Grip, motor case and air manifold of a one-handed air sander. Axes: z along the motor, belt middle at z 14; x forward.
- Motor enters from high z: 33.5 mm across up to z 51.5, 34.5 mm above. Its front bearing's outer ring rests at z 24.04.
- Feed groove z 51.5 to 57, exhaust groove z 37.5 to 46, parted by an O-ring at z 48.2.
- A 2 mm pin at radius 15.5 takes 0.6 Nm.
- Cap M36 x 1.5, rim at z 71.3.
- Swivelling arm: 37 mm ring, z 20 to 31, kept on by a 2 mm dog at z 26.2.
- Hose fitting M18 x 1 in the rear end, y −7.5, z 43. Exhaust leaves there too, through a foam muffler 8 mm thick, cut from an 18 mm disc centred on y 7.5, z 43, and a round-ended vent plate 35.6 x 20.6 x 1 mm, centred on y 0, z 43.
- Valve M12 x 1, entering from −y at x −48.5, z 43.
- Lever pin 3 mm at x −19.4, y −23.1.
- 6.2 bar; feed bore 4 mm or more; light; 8,000 a year.

Three air passages have to bend round the valve and the motor inside a grip about 40 x 25 mm. Drilling them would need crossing holes and plugs, so they are cored. At 8,000 a year a gravity die with one shell-sand core pays, and A356 keeps the piece light. The outside has draft from a parting at z 43.

The feed narrows to 5 x 6 mm, still above the 4 mm asked. The motor's bore steps from 34.5 to 33.5 mm just below the feed window, so the O-ring passes the window's edges loosely and is squeezed only where it seals.

The nose is turned to 36.97 mm to slide in the arm's ring. A groove 2.5 mm wide takes the 2 mm dog, so the arm can turn but not come off. The lever's lug is rounded to 4.5 mm about its 3 mm pin. Chequered studs 0.7 mm high roughen the grip, top and bottom.

CAD program (build123d, mm):

```python
"""Housing."""

import functools
from math import copysign, cos, hypot, radians, sin, tan
from build123d import *

UP = (Align.CENTER, Align.CENTER, Align.MIN)
DRAFT = 2
SLIP = 0.03  # comes off a shaft that slides into its bore
FINE = 1  # pitch of the inlet and valve threads
EDGE = 0.4  # chamfer of turned pieces
LEAD_IN = 30  # degrees, where an O-ring enters its bore
SEAM_Z = 31
MID_Z = 43
BARREL_TOP = 71
BARREL_D, BARREL_DRAFT, BARREL_BLEND, REAR_X, REAR_ROUND = 45, 1, 4, -131, 0.8
HANDLE = [  # x, near side, far side, top, fullness of the upper half
    (REAR_X, 22.5, 19.5, 56.5, 0.9), (-125, 22.3, 20.3, 56.5, 0.9), (-117, 20.2, 20.8, 56.5, 0.85), (-85, 20, 20.2, 56.5, 0.8), (-52, 19.7, 19, 56.5, 0.65),
    (-44, 19.7, 18.8, 57.2, 0.6), (-30, 19.2, 19.2, 63.5, 0.75), (-17, 19.2, 20.5, 70, 0.85), (-3, 21.5, 21.5, 70.4, 0.85)]
HANDLE_UNDER, UNDER_FULL = 31.2, (0.75, 0.5)  # near and far side
GRIP_X, GRIP_L, GRIP_W, GRIP_FLOORS = -88, 65, 23, (55.4, 32.4)
STUD_PITCH, STUD_W, STUD_H, STUD_DRAFT = 3.7, 2.4, 0.7, 25
NOSE_D, NOSE_Z, NOSE_HOLE = 37, 21.5, 20
KEEPER_Z = 26.2
DOG_D = 2
NOSE_GROOVE_D, NOSE_GROOVE_Z, NOSE_GROOVE_W = 34.6, KEEPER_Z - DOG_D / 2 - 0.1, 2.5
MOTOR_D = 34.5
STEP_D = 33.5
STEP_Z = 50.7
SHOULDER_Z = 32.1
SPIGOT_ROOM = 27.3
CAP_THREAD = 36
CAP_TAP_Z = 60.5
CAP_MOUTH = 37.1
CAP_SEAL_D = 36.5
CAP_SEAL_Z = 68.4
INLET_Y, INLET_THREAD, INLET_TAP, INLET_DRILL = -7.5, 18, 11, 14  # M18 x 1, set in thread sealant
RECESS, RECESS_PLAY = 1.5, 0.3
FLOOR_X = REAR_X + RECESS
MUFFLER_D, MUFFLER_FLAT, MUFFLER_T = 18, 3.6, 8
SUPPLY = [  # cored rooms, by x, y, z, wide, high
    (FLOOR_X, INLET_Y, MID_Z, 15, 15), (-69, INLET_Y, MID_Z, 15, 15), (-58, -0.2, MID_Z, 5, 9), (-48.5, -0.2, MID_Z, 5, 6)]
FEED = [(-48.5, -10.5, MID_Z, 5, 6), (-41, -10.5, MID_Z, 5, 9), (-35, -10.4, 45.5, 9.8, 20), (-24, -10.4, 48.5, 9.8, 26), (-12, -10.4, 48.5, 9.8, 26)]
EXHAUST = [(FLOOR_X + MUFFLER_T, 9.8, 43.3, 11.6, 15), (-65, 9.6, 43.8, 12, 16), (-56, 12.4, 44.3, 6.4, 14.5), (-41, 12.4, 44.5, 6.4, 15),
           (-35, 6.7, 46, 17.4, 21), (-24, 6.7, 49, 17.4, 27), (-10, 7, 49, 18, 27)]
FEED_WINDOW, EXHAUST_WINDOW, BORE_WALL_D = (-9.8, 54.2, 8, 5), (6.5, 41.5, 16.6, 8), 41.5  # y, z, wide and high, through the wall round the motor
LUG_H, LUG_FRONT, LUG_ROOT, LUG_STOP, LUG_CORNER, LUG_ROUND, LUG_BLEND = 19.2, 10.6, 14, 2.1, 1.1, 0.8, 0.8
LUG_NOSE = 4.5  # radius round the lever's pin, 1.5 times its diameter; under the lever
PLATE_L = 35.6
PLATE_W = 20.6
PIVOT = (-19.4, -23.1)
LEVER_TURN = -38
PIN_D = 3
VALVE_X = -48.5
VALVE_Y = -19.2
SPOT_D = 18
VALVE_THREAD, VALVE_TAP, VALVE_CORE, VALVE_STEP = 12, 8, 11, 12.1  # M12 x 1; the O-ring on the valve's foot passes thread and feed window unsqueezed
VALVE_BORE, VALVE_REAM, VALVE_DRILL, VALVE_DEPTH = 10.5, 17, 10.3, 25.5
VALVE_MOUTH = 13.1
VALVE_SEAL_D = 12.5
VALVE_SEAL_L = 2.15
FRONT_BEARING = (8, 24, 8, 13.2)
END_PLAY = 0.04
CYLINDER_Z = 35
MOTOR_TURN = 226  # the exhaust ports face the exhaust window
DOWEL_D = 2
STATOR_PIN_R = 15.5
SPACER_L = 3
ROTOR_Z = CYLINDER_Z + END_PLAY
BEARING_Z = ROTOR_Z - SPACER_L - FRONT_BEARING[2]
LEVER_AT = Location((*PIVOT, MID_Z), (0, 0, LEVER_TURN))
VALVE_AT = Location((VALVE_X, VALVE_Y, MID_Z), (90, 0, 0))
STATOR_PIN_AT = Rot(0, 0, MOTOR_TURN) * Pos(-STATOR_PIN_R, 0, NOSE_Z)


def polar(radius, angle):
    return radius * cos(radians(angle)), radius * sin(radians(angle))


def across(x, y=0, z=MID_Z):
    """A plane across the handle, facing forward."""
    return Plane((x, y, z), (0, 1, 0), (1, 0, 0))


def chamfered(outline):
    """Corners (diameter, z) of a turned outline; a third number chamfers that corner."""
    corners = []
    for k, (d, z, *size) in enumerate(outline):
        for other in (outline[k - 1], outline[(k + 1) % len(outline)]) if size else ():
            share = size[0] / hypot((other[0] - d) / 2, other[1] - z)
            corners.append((d + (other[0] - d) * share, z + (other[1] - z) * share))
        corners += [] if size else [(d, z)]
    return corners


def groove(d, floor, start, end):
    return [(d, start), (floor, start), (floor, end), (d, end)]


def lead_in(wide, narrow, z):
    return [(wide, z), (narrow, z - (wide - narrow) / 2 / tan(radians(LEAD_IN)))]


def half_section(outline):
    return Plane.XZ * Face(Wire.make_polygon([(d / 2, z) for d, z in chamfered(outline)]))


def drafted(outline, parting, *levels, angle=DRAFT):
    """An outline on the die's parting, tapered to each level."""
    prisms = [(Solid.extrude(outline.moved(Pos(0, 0, parting)), (0, 0, z - parting)), Plane((0, 0, parting), z_dir=(0, 0, z - parting))) for z in levels]
    return [prism.draft(prism.faces().filter_by(Plane.XY, reverse=True), plane, angle) for prism, plane in prisms]


def between(rows, x):
    """The row at x, on curves that pass through the given rows without overshoot."""
    rates = [[(v - u) / (b[0] - a[0]) for u, v in zip(a, b)] for a, b in zip(rows, rows[1:])]
    slopes = [rates[0], *([2 * p * q / (p + q) if p * q > 0 else 0 for p, q in zip(a, b)] for a, b in zip(rates, rates[1:])), rates[-1]]
    k = max(i for i, row in enumerate(rows[:-1]) if row[0] <= x)
    h = rows[k + 1][0] - rows[k][0]
    t = (x - rows[k][0]) / h
    return [(1 + 2 * t) * (1 - t) ** 2 * a + t * (1 - t) ** 2 * h * p + t * t * (3 - 2 * t) * b + t * t * (t - 1) * h * q
            for a, b, p, q in zip(rows[k], rows[k + 1], slopes[k], slopes[k + 1])]


def handle_section(x, inset=0):
    """Four full quarters that lean in from the die's parting by the draft."""
    quarters, (_, near, far, top, full) = [], between(HANDLE, x)
    for z, shares in ((top - inset, (full, full)), (HANDLE_UNDER + inset, UNDER_FULL)):
        for y, share in zip((inset - near, far - inset), shares):
            side, crown = Vector(x, y, MID_Z), Vector(x, 0, z)
            corner = Vector(x, y - copysign((z - MID_Z) * tan(radians(DRAFT)), y), z)
            quarters.append(Edge.make_bezier(side, side + (corner - side) * share, corner, crown + (corner - crown) * share, crown))
    return Wire(quarters)


def passage(rows):
    """A cored room along the handle."""
    with BuildPart(mode=Mode.PRIVATE) as core:
        for x, y, z, wide, high in rows:
            with BuildSketch(across(x, y, z)):
                RectangleRounded(wide, high, 0.42 * min(wide, high))
        loft(ruled=True)
    return core.part


def muffler_outline():
    with BuildSketch(mode=Mode.PRIVATE) as outline:
        with Locations(((PLATE_L - PLATE_W) / 2, 0)):
            Circle(MUFFLER_D / 2)
        split(bisect_by=Plane.YZ.offset(MUFFLER_FLAT))
        fillet(outline.vertices().group_by(Axis.X)[0], 0.8)
    return outline.sketch


@functools.cache
def air_rooms():
    """Supply to the valve, feed to the motor, and exhaust to the muffler's seat. They hollow the handle's neck."""
    with BuildPart() as rooms:
        add([passage(rows) for rows in (SUPPLY, FEED, EXHAUST)])
        Cylinder(BORE_WALL_D / 2, BARREL_TOP, align=UP, mode=Mode.SUBTRACT)
        add([passage([(-BARREL_D / 2, *window), (0, *window)]) for window in (FEED_WINDOW, EXHAUST_WINDOW)])
        extrude(across(FLOOR_X) * muffler_outline(), MUFFLER_T)
    return rooms.part


def grip_panels():
    """What the die sinks into the handle's top and underside: an oblong field, less its chequer of studs."""
    with BuildPart() as panel:
        with BuildSketch():
            SlotOverall(GRIP_L, GRIP_W)
        extrude(amount=2, taper=-STUD_DRAFT)
        with BuildSketch():
            inside = lambda p: hypot(max(abs(p.X) - (GRIP_L - GRIP_W) / 2, 0), p.Y) < GRIP_W / 2
            with Locations([p for p in GridLocations(STUD_PITCH, STUD_PITCH, 18, 7).local_locations if inside(p.position)]):
                Rectangle(STUD_W, STUD_W, rotation=45)
        extrude(amount=STUD_H, taper=STUD_DRAFT, mode=Mode.SUBTRACT)
    return [Pos(GRIP_X, 0, z) * Rot(turn, 0, 0) * panel.part for z, turn in zip(GRIP_FLOORS, (0, 180))]


@functools.cache
def housing_shell():
    """Handle, barrel and lever lug, blended into each other."""
    with BuildSketch() as lug:
        Polygon((-LUG_NOSE, LUG_ROOT), (-LUG_NOSE, 0), (0, -LUG_STOP), (LUG_FRONT, -LUG_STOP), (LUG_FRONT, LUG_ROOT), align=None)
        Circle(LUG_NOSE)
        fillet(lug.vertices().filter_by(lambda v: v.Y < -1), LUG_CORNER)
    with BuildPart() as boss:
        add(drafted(lug.face(), 0, LUG_H / 2, -LUG_H / 2, angle=1.5))
        fillet(boss.faces().filter_by(Plane.XY).edges(), LUG_ROUND)
    with BuildPart() as shell:
        start = REAR_X + REAR_ROUND
        add(Solid.make_loft([handle_section(start + (HANDLE[-1][0] - start) * k / 40) for k in range(41)]))
        add(Solid.make_loft([handle_section(start - along, REAR_ROUND - out) for along, out in (polar(REAR_ROUND, a) for a in (0, 45, 90))]))
        barrel = lambda z: BARREL_D + 2 * (BARREL_TOP - MID_Z - abs(z - MID_Z)) * tan(radians(BARREL_DRAFT))
        revolve(half_section([(0, SEAM_Z), *((barrel(z), z) for z in (SEAM_Z, MID_Z, BARREL_TOP)), (0, BARREL_TOP)]), Axis.Z)
        fillet(shell.edges(Select.NEW), BARREL_BLEND)
        add(LEVER_AT * boss.part)
        fillet(shell.edges(Select.NEW), LUG_BLEND)
    return shell.part


MOTOR_SEAT = [(0, BARREL_TOP), *lead_in(CAP_MOUTH, CAP_SEAL_D, BARREL_TOP), (CAP_SEAL_D, CAP_SEAL_Z), (CAP_THREAD, CAP_SEAL_Z), (CAP_THREAD, CAP_TAP_Z),
              (MOTOR_D, CAP_TAP_Z), *lead_in(MOTOR_D, STEP_D, STEP_Z), (STEP_D, SHOULDER_Z), (SPIGOT_ROOM, SHOULDER_Z), (SPIGOT_ROOM, BEARING_Z),
              (NOSE_HOLE, BEARING_Z), (NOSE_HOLE, NOSE_Z), (0, NOSE_Z)]
VALVE_ROOM = [(0, 3), (SPOT_D, 3), (SPOT_D, 0), *lead_in(VALVE_MOUTH, VALVE_SEAL_D, 0), (VALVE_SEAL_D, -VALVE_SEAL_L), (VALVE_THREAD, -VALVE_SEAL_L),
              (VALVE_THREAD, -VALVE_TAP), (VALVE_CORE, -VALVE_TAP), *lead_in(VALVE_CORE, VALVE_BORE, -VALVE_STEP), (VALVE_BORE, -VALVE_REAM),
              (VALVE_DRILL, -VALVE_REAM), (VALVE_DRILL, -VALVE_DEPTH), (0, -VALVE_DEPTH)]

with BuildPart() as housing:
    add(housing_shell())
    revolve(half_section([(0, NOSE_Z), (NOSE_D - SLIP, NOSE_Z, EDGE), *groove(NOSE_D - SLIP, NOSE_GROOVE_D, NOSE_GROOVE_Z, NOSE_GROOVE_Z + NOSE_GROOVE_W),
                          (NOSE_D - SLIP, SEAM_Z), (0, SEAM_Z)]), Axis.Z)
    with BuildSketch(across(REAR_X)):
        SlotOverall(PLATE_L + 2 * RECESS_PLAY, PLATE_W + 2 * RECESS_PLAY)
    extrude(amount=RECESS, mode=Mode.SUBTRACT)
    add(air_rooms(), mode=Mode.SUBTRACT)
    revolve(half_section(MOTOR_SEAT), Axis.Z, mode=Mode.SUBTRACT)
    with Locations(across(FLOOR_X, INLET_Y)):
        Cylinder(INLET_THREAD / 2, INLET_TAP, align=UP, mode=Mode.SUBTRACT)
        Cylinder((INLET_THREAD - FINE) / 2, INLET_DRILL, align=UP, mode=Mode.SUBTRACT)
    revolve(VALVE_AT * half_section(VALVE_ROOM), Axis.Z.located(VALVE_AT), mode=Mode.SUBTRACT)
    with Locations(STATOR_PIN_AT):
        Cylinder(DOWEL_D / 2, SHOULDER_Z - NOSE_Z, align=UP, mode=Mode.SUBTRACT)
    with Locations(LEVER_AT):
        Cylinder(PIN_D / 2, LUG_H, mode=Mode.SUBTRACT)
    add(grip_panels(), mode=Mode.SUBTRACT)

result = housing.part
```
